Rod for an air cylinder that drives a guided slide; 1,500 a year.

Set the datum at the front end. There it butts against an aluminium tool plate with a 5.2 mm hole, and a 10-32 screw comes through, reaching 10.4 mm past the plate. The rod needs at least 23 mm² of contact on the plate. At the other end it enters a 7.94 mm pilot in the piston, 4.2 mm deep, whose floor is at 107.5 mm. A second 10-32 screw reaches 8.7 mm beyond that floor.

A bronze sleeve of 7.93 mm bore and a rubber seal for 5/16 in run along the rod, but never closer than 17 mm to the front end. The rod is threaded through the seal piston end first.

The screws are tightened to 3.5 N m in front and 4.5 at the piston, and the rod must be held meanwhile. Shocks reach 4.3 kN in push and pull.

A seal and a bronze sleeve want a hard, smooth surface, and the shocks want strength. So the rod is turned from tempered 42CrMo4, ground to 7.87 mm and hard chromed to 7.9. That leaves 0.03 mm in the sleeve.

Both ends are tapped 10-32, 12 mm deep. Studs turned on the ends would leave only about 13 mm² of section and a sharp step. The threads are masked during plating.

Two flats, 6.35 mm apart for a 1/4 in wrench, hold the rod while the screws are tightened. They run from 1.5 to 8.5 mm, well short of where the seal reaches, and the piston end stays round to pass through it. Between the end faces they also make the weakest section: about 25.5 mm² around the thread. If a shock adds fully to the front screw's 3.6 kN, that is 7,900 / 25.5 = 310 MPa, which tempered 42CrMo4 bears.

The front edge has a chamfer of only 0.15 mm, which keeps 24 mm² of contact on the plate. The piston end has 0.3 mm.

The part in CadQuery (millimetres):

```python
"""Piston rod. Stands on the end that meets the tool plate; the piston end is up."""

import cadquery as cq

STROKE = 50.8  # 2 in
OVERTRAVEL = 0.8  # outward, so that no slide of a lot falls short of its stroke
HOME_GAP = 1.7  # tool plate to body, drawn in
GAP = HOME_GAP + STROKE
ROD_THREAD = 4.83
ROD_DRILL = 4.1
LEAD_IN = 0.4  # chamfer at the mouths of holes
EDGE = 0.3  # chamfer on outside edges
WEB = 24.5
HEAD_L = 19
SPIGOT_L = 4.5
BUMPER_PROUD = 2  # it gives 0.8 on a working stroke, and takes 6 J before the piston meets metal
ROD_HOLE = 7.94  # 5/16 in pilot in the piston
PISTON_PILOT_L = 4.2
TUBE_X = WEB + HEAD_L
BUMPER_X = TUBE_X + SPIGOT_L + BUMPER_PROUD
PISTON_X = BUMPER_X + OVERTRAVEL
CHROME = 0.015
ROD_D = ROD_HOLE - 0.04 - 2 * CHROME  # as ground; 7.9 over its chrome
ROD_L = GAP + PISTON_X + PISTON_PILOT_L
ROD_THREAD_L, ROD_DRILL_DEPTH = 12, 14  # both ends are tapped
SEAT_CHAMFER = 0.15  # on the faces that the rod's screws clamp; the rod keeps 24 mm2 on the plate
FLATS, FLAT_START, FLAT_L = 6.35, 1.5, 7  # for a 1/4 in wrench


def chamfered_hole(wp, d, depth, lead_in=LEAD_IN):
    """A flat-bottomed hole with a 90 degree lead-in, at the current locations."""
    return wp.cskHole(d, d + 2 * lead_in, 90, depth)


rod = (
    cq.Workplane("XY")
    .circle(ROD_D / 2)
    .extrude(ROD_L)
    .faces("<Z")
    .edges()
    .chamfer(SEAT_CHAMFER)
    .faces(">Z")
    .edges()
    .chamfer(EDGE)
)
# A tapped hole in each end
for end in ("<Z", ">Z"):
    rod = rod.faces(end).workplane(origin=(0, 0, 0)).hole(ROD_DRILL, ROD_DRILL_DEPTH)
    rod = chamfered_hole(
        rod.faces(end).workplane(origin=(0, 0, 0)), ROD_THREAD, ROD_THREAD_L, SEAT_CHAMFER
    )
# Wrench flats
flats = (
    cq.Workplane("XY")
    .workplane(offset=FLAT_START)
    .rarray(1, FLATS + ROD_D, 1, 2)
    .rect(ROD_D, ROD_D)
    .extrude(FLAT_L)
)
rod = rod.cut(flats)

result = rod
```
